Background: a toy robot has five gearboxes, and in each the same gear does three stages in a row. That makes 1.5 million a year.

Requirements:
- Turn freely on a fixed 2 mm steel pin.
- Reduce 3.3:1 at each mesh, with shafts 10.75 mm apart.
- Be driven by a ten-tooth pinion, module 0.5, profile shift +0.3.
- Drive a 33-tooth gear with shift -0.3. Measured from this gear's lower face, that partner lies between 2.5 and 4.5 mm; in the last stage it starts at 2.9 mm and ends at 5.2 mm.
- Two of these gears share one pin, with their lower faces 5.0 mm apart.
- Carry 0.03 N m in the last stage when the motor stalls, and run at about 2,000 rpm in the first.
- Run quietly with one greasing for life.

Serving all three stages with one shape means the gear must mesh with copies of itself. It therefore has 33 teeth with shift -0.3 below and ten with +0.3 above. The plus shift thickens the small pinion's roots and leaves almost 1 mm of wall over the 2.1 mm bore.

Acetal slides well on steel and, when greased, well enough on itself, and moulding forms both sets of teeth at once. The gate is a pin point on the web, away from the teeth.

The wheel is 2 mm wide. The whole gear is 4.9 mm long, which leaves 0.1 mm between two on the same pin.

The last stage is the weak one. Its teeth overlap by 2.0 mm and carry 0.03 N m / 2.5 mm = 12 N. With a form factor of 0.3 the root stress is about 12 / (2.0 x 0.5 x 0.3) = 40 MPa. That is acceptable for short stalls, but the life is to be tested.

The model, in FreeCAD:

```python
"""Compound gear."""

import math
import FreeCAD as App
import Part
from FreeCAD import Vector

MODULE, PINION_Z, WHEEL_Z, SHIFT = 0.5, 10, 33, 0.3
GEAR_FACE = 2
GEAR_L = 4.9
GEAR_PIN = 2


def sin(degrees):
    return math.sin(math.radians(degrees))


def cos(degrees):
    return math.cos(math.radians(degrees))


def tan(degrees):
    return math.tan(math.radians(degrees))


def polar(radius, degrees):
    return Vector(radius * cos(degrees), radius * sin(degrees), 0)


def gear_face(module, teeth, shift):
    """Involute teeth of 20 degrees with a moulded gear's backlash; the first tooth lies on +x."""
    pitch = module * teeth / 2
    base, tip, root = pitch * cos(20), pitch + module * (0.95 + shift), pitch - module * (1.25 - shift)
    involute = lambda r: math.tan(math.acos(min(base / r, 1))) - math.acos(min(base / r, 1))
    half = lambda r: math.degrees(module * (math.pi / 2 + 2 * shift * tan(20) - 0.09) / (2 * pitch) + involute(pitch) - involute(r))
    radii, edges = (root, (root + tip) / 2, tip), []
    for k in range(teeth):
        middle = 360 * k / teeth
        rising, falling = [polar(r, middle - half(r)) for r in radii], [polar(r, middle + half(r)) for r in radii[::-1]]
        edges += [Part.Arc(*rising).toShape(), Part.LineSegment(rising[2], falling[0]).toShape(), Part.Arc(*falling).toShape()]
        edges.append(Part.LineSegment(falling[2], polar(root, middle + 360 / teeth - half(root))).toShape())
    return Part.Face(Part.Wire(edges))


wheel = gear_face(MODULE, WHEEL_Z, -SHIFT).extrude(Vector(0, 0, GEAR_FACE))
pinion = gear_face(MODULE, PINION_Z, SHIFT).extrude(Vector(0, 0, GEAR_L))
gear = wheel.fuse(pinion).removeSplitter()
gear = gear.cut(Part.makeCylinder((GEAR_PIN + 0.1) / 2, GEAR_L))

result = gear
Part.show(result)
```
